The rear housing of a servo motor closes the body, carries the rear bearing, brake and connectors, and surrounds the encoder. Stations run rearward from the mounting face; angles start at +X, with Y up.

- Body: ends at 121 mm, 81 mm bore, M4 threads at (±40, 23.3), (±23.3, -40). Outside it is 88.8 mm square, its corners hollowed from 28.2 mm off centre for the mounting bolts, with grooves 2.3 mm deep at Y ±16.8 mm in the left and right sides.
- Bearing 15 × 35 × 11 from 112 mm: 131 N, free to slide, with a 1.5 mm wave spring behind it.
- Brake: rear face at 116 mm, 42 mm recess 4.5 mm deep, four M3 threads at radius 28 mm on the diagonals; 5.4 Nm.
- Wire ducts, 11.8 × 4.8 mm, inner face at radius 32 mm, at 60° and 120°; brake socket, 4.4 × 6.8 mm, at radius 28.6 mm, 90°. All pass through to the rear.
- Two connectors on top at 140.7 mm, 20 mm each side: 17 mm wire holes, M3 screws on a 22.6 mm square.
- Encoder, 50 mm across; its coupling's feet rest at 130.5 mm, 32 mm to each side.
- Removable rear cover; earth wire with an M4 lug; 12,000 a year.

So many seats, posts and openings in one piece suit a die casting in aluminium A380. The faces to be machined carry 0.5 mm of stock.

The body spigot, brake pilot and bearing seat are turned about one axis, so the brake and bearing line up with the stator. The bearing seat is 35.02 mm, which lets the outer ring slide. An O-ring in a groove there keeps that ring from creeping, and the shoulder leaves 1.5 mm for the spring.

The wall between brake and encoder is 5.5 mm thick. Its three windows widen by 3° a side toward the front, so they draw from the die and guide the ducts and socket in.

The top is milled to a flat pad, 44.4 mm above the axis, for both connectors. Inside, the room follows the outer shape, with thicker places that keep the connector and cover screw holes blind. Two posts carry the encoder's coupling, and a spot-faced boss takes the earth wire.

The model, in CadQuery:

```python
"""Rear housing."""

import cadquery as cq
from math import atan2, cos, degrees, hypot, radians, sin, sqrt, tan

PITCH = {3: 0.5, 4: 0.7, 5: 0.8}
CLEARANCE = {3: 3.4, 4: 4.5}
DRILL_POINT = 140
QUADRANTS = [(1, 1), (-1, 1), (-1, -1), (1, -1)]
LEAD_IN = 0.5
STOCK = 0.5  # on the cast faces that are machined
SPIGOT_PLAY = 0.04
GLAND_DEPTH = 1.2
GLAND_WIDTH = 2
BODY_REAR = 121
RIM_REAR = 124.6
HOUSING_REAR = 157
FLANGE = 89.4
HALF = 44.4
RIB_EDGE, SHELL_R = 28.2, 44
FLAT_EDGE, GROOVE_AT, GROOVE_EDGE, GROOVE_DEPTH = 10.5, 16.8, 19.4, 2.3
EDGE_BEVEL = (1.6, 2.2)
REAR_SEAT_D = 81
SCREW_OUT = 40
SCREW_ALONG = 23.3
REAR_SCREWS = [(SCREW_OUT, SCREW_ALONG), (-SCREW_OUT, SCREW_ALONG), (-SCREW_ALONG, -SCREW_OUT), (SCREW_ALONG, -SCREW_OUT)]
PAD_HALF, PAD_FOOT, LEDGE, LEDGE_ROOT, RIM_STEP = 35, 22, 18.6, 38, 0.4
KEEL_HALF, KEEL_DEPTH, BELLY_R = 18.5, 44, 41.8
DRAFT, SIDE_TAPER, WEDGE_AT, WEDGE_DEPTH, WEDGE_DRAFT = 1.2, 1.6, 14.6, 1, 0.7
ROOM = [(14, -39.5, 2), (14, -35, 2), (24, -29, 6), (32.2, -22.5, 1.5), (32.6, -19, 2.4), (39, -19, 2), (39, 14.4, 2), (35.5, 14.4, 2), (31.2, 20, 4),
        (31.2, 30.6, 1.4), (25.1, 30.6, 3.2), (25.1, 36, 2), (28.4, 38.2, 1.2), (28.4, 41.2, 1.2), (11.7, 41.2, 1.6), (11.7, 35.2, 2),
        (5.7, 35.2, 2), (5.7, 40.5, 1.6)]
ROOM_FLOOR_R, ROOM_DRAFT = 35.5, 1.3
WALL_FRONT, WALL_REAR, REAR_GLAND_AT = 116, 121.5, 117.6
REAR_BEARING_AT = 112
REAR_OD = 35
REAR_WIDTH = 11
FLOAT_PLAY, WAVE_HEIGHT, CREEP_GLAND_AT = 0.02, 1.5, 117.5  # an O-ring keeps the floating ring from creeping
REAR_HUB_D, REAR_HUB_END, REAR_HUB_HOLE = 42, 127, 27
WINDOW_OUT, WINDOW_PLAY, WINDOW_DRAFT = 37.9, 0.3, 3  # funnels for the sockets, which close them to a narrow gap
POST_R, POST_D, POST_END, POST_THREAD = 32, 6.5, 130.5, 6.5
EARTH_AT, EARTH_END, EARTH_BOSS_D, EARTH_RIB, EARTH_SPOT_D = (29.5, 12.5), 126.5, 8.5, 3, 9
COVER_SCREWS = [(28.5, 34), (-28.5, 34), (-36, -22.4), (36, -22.4)]  # the upper two pass under the connectors' screw holes
COVER_THREAD = 7.4
DUCT_ANGLES = (60, 120)
DUCT_IN = 32
DUCT_W = 11.8
POLE_PITCH = 3
SOCKET_T = 4.4
BRAKE_SOCKET_R = 28.6
BRAKE_SOCKET_ANGLE = 90
MOUNT_R, MOUNT_ANGLES = 28, range(45, 360, 90)
CONNECTOR_AT, CONNECTOR_SIDE, FEED_HOLE_D, FEED_DEPTH = 140.7, 20, 17, 14.5
BASE_PITCH = 22.6
BASE_THREAD = 6.2


def polar(r, angle):
    return r * cos(radians(angle)), r * sin(radians(angle))


def lean(depth, angle):
    """How far a drafted wall moves over that depth."""
    return depth * tan(radians(angle))


def outline(points):
    """A wire through (x, y) corners; a third number rounds that corner."""
    wire = cq.Wire.makePolygon([cq.Vector(*p[:2]) for p in points], close=True)
    for x, y, *radius in points:
        if radius:
            corner = min(wire.Vertices(), key=lambda v: (v.Center() - cq.Vector(x, y)).Length)
            wire = wire.fillet2D(radius[0], [corner])
    return wire


def revolved(points):
    """A solid of (radius, z) corners, revolved about Z."""
    wire = outline(points).rotate(cq.Vector(0, 0, 0), cq.Vector(1, 0, 0), 90)
    return cq.Workplane("XZ").add(wire).toPending().revolve(360, (0, 0, 0), (0, 1, 0))


def lofted(wires):
    """A solid with straight walls from wire to wire."""
    return cq.Workplane(obj=cq.Solid.makeLoft(wires, True))


def drafted(wire, z, depth, angle):
    """A solid from the wire at z down, narrowing by the draft angle."""
    foot = wire.offset2D(-lean(depth, angle), "intersection")[0]
    return lofted([wire.translate(cq.Vector(0, 0, z)), foot.translate(cq.Vector(0, 0, z - depth))])


def mirrored(half):
    """The corners of a whole outline from those of its +X half."""
    return [*half, *((-x, *rest) for x, *rest in reversed(half))]


def tapped(d, depth):
    """A tapped hole from z = 0 down, drilled three pitches deeper, with the drill's point."""
    drill, end = (d - PITCH[d]) / 2, depth + 3 * PITCH[d]
    return revolved([(0, 0), (d / 2, 0), (d / 2, -depth), (drill, -depth), (drill, -end), (0, -end - lean(drill, 90 - DRILL_POINT / 2))])


def spigot(d, shoulder, gland, end):
    """Corners of a spigot from its shoulder, over its O-ring groove, to the lead-in at its end."""
    r, floor, way = (d - SPIGOT_PLAY) / 2, d / 2 - GLAND_DEPTH, 1 if end > shoulder else -1
    near, far = (gland, gland + GLAND_WIDTH)[::way]
    return [(r, shoulder), (r, near), (floor, near), (floor, far), (r, far), (r, end - way * LEAD_IN), (r - LEAD_IN, end)]


SHELL_CORNER = sqrt(SHELL_R**2 - RIB_EDGE**2)


def corner_channel():
    """The hollow that clears a mounting bolt, from the side rib to the top flat."""
    return [(HALF, RIB_EDGE, 0.8), (SHELL_CORNER, RIB_EDGE, 3), (RIB_EDGE, SHELL_CORNER, 3),
            (RIB_EDGE, HALF - EDGE_BEVEL[1], 0.8), (RIB_EDGE - EDGE_BEVEL[0], HALF, 0.8)]


REAR_SHOULDER = REAR_BEARING_AT + REAR_WIDTH + WAVE_HEIGHT
REAR_SEAT_R = (REAR_OD + FLOAT_PLAY) / 2
HOUSING_BORE = [(REAR_SEAT_R + LEAD_IN, REAR_BEARING_AT), (REAR_SEAT_R, REAR_BEARING_AT + LEAD_IN), (REAR_SEAT_R, REAR_SHOULDER),
                (REAR_HUB_HOLE / 2, REAR_SHOULDER), (REAR_HUB_HOLE / 2, REAR_HUB_END + 1)]
BRAKE_PILOT_R = (REAR_HUB_D - SPIGOT_PLAY) / 2
HOUSING_PILOT = [(BRAKE_PILOT_R - LEAD_IN, REAR_BEARING_AT), (BRAKE_PILOT_R, REAR_BEARING_AT + LEAD_IN), (BRAKE_PILOT_R, WALL_FRONT)]
HOUSING_SPIGOT = spigot(REAR_SEAT_D, BODY_REAR, REAR_GLAND_AT, WALL_FRONT)
BRAKE_SCREWS = [polar(MOUNT_R, a) for a in MOUNT_ANGLES]
POSTS = [(POST_R, 0), (-POST_R, 0)]
FEED_HOLES = [(side * CONNECTOR_SIDE, CONNECTOR_AT) for side in (1, -1)]  # on the pad: x, z
BASE_HOLES = [(i * BASE_PITCH / 2, j * BASE_PITCH / 2) for i, j in QUADRANTS]
BASE_SCREWS = [(x + dx, z + dz) for x, z in FEED_HOLES for dx, dz in BASE_HOLES]
CAST_PAD = HALF + STOCK + lean(HOUSING_REAR - RIM_REAR, DRAFT)


def tail_outline(z, inset=0.0, side=0.0, top=CAST_PAD):
    """The housing behind its rim: keel, round belly, side cheeks and connector pad."""
    keel, belly, cheek, foot = KEEL_HALF - inset, BELLY_R - inset, HALF - inset - side, RIB_EDGE - inset
    keel_root, cheek_root = (keel, -sqrt(belly**2 - keel**2)), (sqrt(belly**2 - foot**2), -foot)
    upper = [(cheek, -foot), (cheek, LEDGE - inset), (LEDGE_ROOT - inset / 2, LEDGE - inset),
             (PAD_HALF - inset, PAD_FOOT - inset / 2), (PAD_HALF - inset, top - inset)]
    wire = (
        cq.Workplane()
        .polyline([(-keel, inset - KEEL_DEPTH), (keel, inset - KEEL_DEPTH), keel_root])
        .radiusArc(cheek_root, -belly)
        .polyline([*mirrored(upper), (-cheek_root[0], cheek_root[1])], includeCurrent=True)
        .radiusArc((-keel_root[0], keel_root[1]), -belly)
        .close()
        .val()
    )
    return wire.fillet2D(2, wire.Vertices()).translate(cq.Vector(0, 0, z))


def socket_width(poles):
    return poles * POLE_PITCH + 0.8


def socket_windows():
    """The cores for the two ducts and the brake's socket; they widen toward the front."""
    near, half = DUCT_IN - WINDOW_PLAY, DUCT_W / 2 + WINDOW_PLAY
    far = sqrt(WINDOW_OUT**2 - half**2)
    duct = (
        cq.Workplane()
        .moveTo(far, half)
        .lineTo(near, half)
        .lineTo(near, -half)
        .lineTo(far, -half)
        .threePointArc((WINDOW_OUT, 0), (far, half))
        .close()
        .val()
    )
    duct = duct.fillet2D(0.8, duct.Vertices())
    t, w = SOCKET_T / 2 + WINDOW_PLAY, socket_width(2) / 2 + WINDOW_PLAY
    socket = outline([(BRAKE_SOCKET_R + i * t, j * w, 0.8) for i, j in QUADRANTS])
    return [
        drafted(wire, RIM_REAR, RIM_REAR - WALL_FRONT + STOCK, -WINDOW_DRAFT).rotate((0, 0, 0), (0, 0, 1), angle)
        for wire, angle in [*((duct, a) for a in DUCT_ANGLES), (socket, BRAKE_SOCKET_ANGLE)]
    ]


def groove_section(z, depth, at, sx, sy):
    """A vee with the slopes of the body's grooves."""
    vee = [(0, 0), (GROOVE_DEPTH, GROOVE_EDGE - GROOVE_AT), (GROOVE_DEPTH, FLAT_EDGE - GROOVE_AT)]
    return outline([(sx * (HALF - depth + 1.2 * x), sy * (at + 1.2 * y)) for x, y in vee]).translate(cq.Vector(0, 0, z))


def housing_casting():
    """The rear housing as the two halves of the die form it, parted behind its rim."""
    rim, end, wall, nose = BODY_REAR - STOCK, HOUSING_REAR + STOCK, WALL_FRONT - STOCK, REAR_BEARING_AT - STOCK
    ring, hub, seat, hole = REAR_SEAT_D / 2 + STOCK, REAR_HUB_D / 2 + STOCK, REAR_OD / 2 - STOCK, REAR_HUB_HOLE / 2 - STOCK
    tail = lean(end - RIM_REAR, DRAFT)
    rim_half = [*((x, -y, r) for x, y, r in reversed(corner_channel())), (HALF, RIB_EDGE, 0.8), (PAD_HALF, RIB_EDGE, 2), (PAD_HALF, CAST_PAD, 2)]
    casting = lofted([tail_outline(RIM_REAR), tail_outline(end, tail, SIDE_TAPER - tail)]).faces(">Z").edges().fillet(1.2)
    casting = casting.union(drafted(outline(mirrored(rim_half)), RIM_REAR, RIM_REAR - rim, 2.5))
    # the body's grooves run on through the rim and fade along the cheeks
    stations = [(rim, GROOVE_DEPTH, GROOVE_AT), (RIM_REAR, WEDGE_DEPTH, WEDGE_AT), (end, WEDGE_DEPTH + lean(end - RIM_REAR, WEDGE_DRAFT), WEDGE_AT)]
    for sx, sy in QUADRANTS:
        casting = casting.cut(lofted([groove_section(*station, sx, sy) for station in stations]))
    # spigot, bearing wall and the brake's pilot
    casting = casting.union(revolved([(0, nose), (hub - 0.1, nose), (hub + 0.1, wall, 0.8), (ring - 0.1, wall), (ring + 0.1, rim), (0, rim)]))
    # encoder room
    room = drafted(outline(mirrored(ROOM)), end, end - WALL_FRONT, ROOM_DRAFT).intersect(
        revolved([(0, REAR_HUB_END), (hub - 0.3, REAR_HUB_END, 1), (hub, WALL_REAR, 0.8), (ROOM_FLOOR_R, WALL_REAR), (ROOM_FLOOR_R + 3, RIM_REAR),
                  (FLANGE, RIM_REAR), (FLANGE, end + 1), (0, end + 1)]))
    casting = casting.cut(room)
    # posts for the encoder's tether and boss for the earth lug
    post_out = POST_R + POST_D / 2
    for slot in cq.Workplane().pushPoints([(post_out, 0), (-post_out, 0)]).slot2D(2 * POST_D, POST_D).vals():
        casting = casting.union(drafted(slot, POST_END, POST_END - WALL_REAR + 0.5, -2.5))
    boss_top = EARTH_END + STOCK
    boss_height = boss_top - WALL_REAR + 0.5
    boss = (
        cq.Workplane(origin=(*EARTH_AT, boss_top))
        .circle(EARTH_BOSS_D / 2)
        .workplane(offset=-boss_height)
        .circle(EARTH_BOSS_D / 2 + lean(boss_height, 2.5))
        .loft()
    )
    rib = (
        cq.Workplane()
        .pushPoints([tuple(1.16 * v for v in EARTH_AT)])
        .slot2D(2 * 0.16 * hypot(*EARTH_AT) + EARTH_RIB, EARTH_RIB, degrees(atan2(EARTH_AT[1], EARTH_AT[0])))
        .val()
    )
    casting = casting.union(boss.union(drafted(rib, boss_top, boss_height, -2.5)))
    for window in socket_windows():
        casting = casting.cut(window)
    return casting.cut(revolved([(0, nose), (seat + 0.2, nose), (seat - 0.3, REAR_SHOULDER - STOCK, 0.8), (hole + 0.1, REAR_SHOULDER - STOCK),
                                 (hole - 0.1, REAR_HUB_END), (0, REAR_HUB_END)]))


housing = housing_casting().intersect(
    revolved([*reversed(HOUSING_BORE), *HOUSING_PILOT, *reversed(HOUSING_SPIGOT), (FLANGE, BODY_REAR), (FLANGE, HOUSING_REAR),
              (REAR_HUB_HOLE / 2, HOUSING_REAR)]))
# the pad is faced a little below the rim
facing = cq.Workplane().box(FLANGE, FLANGE, FLANGE, centered=(True, False, False))
housing = housing.cut(facing.translate((0, HALF + RIM_STEP, REAR_BEARING_AT)))
housing = housing.cut(facing.translate((0, HALF, RIM_REAR)))
housing = housing.cut(cq.Workplane(origin=(0, 0, CREEP_GLAND_AT)).circle(REAR_OD / 2 + GLAND_DEPTH).extrude(GLAND_WIDTH))
for places, d in ((REAR_SCREWS, 4), (BRAKE_SCREWS, 3)):
    housing = housing.cut(
        cq.Workplane(origin=(0, 0, RIM_REAR)).pushPoints(places).circle(CLEARANCE[d] / 2).extrude(WALL_FRONT - RIM_REAR))
for x, y in COVER_SCREWS:
    housing = housing.cut(tapped(4, COVER_THREAD).translate((x, y, HOUSING_REAR)))
for x, y in POSTS:
    housing = housing.cut(tapped(3, POST_THREAD).translate((x, y, POST_END)))
# the earth boss is spot-faced to bare metal and masked from the paint
earth = cq.Workplane(origin=(*EARTH_AT, EARTH_END))
housing = housing.cut(earth.circle(EARTH_SPOT_D / 2).extrude(2 * STOCK))
housing = housing.cut(cq.Workplane(origin=(*EARTH_AT, EARTH_END)).circle(4 / 2).extrude(WALL_FRONT - EARTH_END))
housing = housing.cut(cq.Workplane("XZ", origin=(0, HALF, 0)).pushPoints(FEED_HOLES).circle(FEED_HOLE_D / 2).extrude(FEED_DEPTH))
for x, z in BASE_SCREWS:
    housing = housing.cut(tapped(3, BASE_THREAD).rotate((0, 0, 0), (1, 0, 0), -90).translate((x, HALF, z)))

result = housing
```
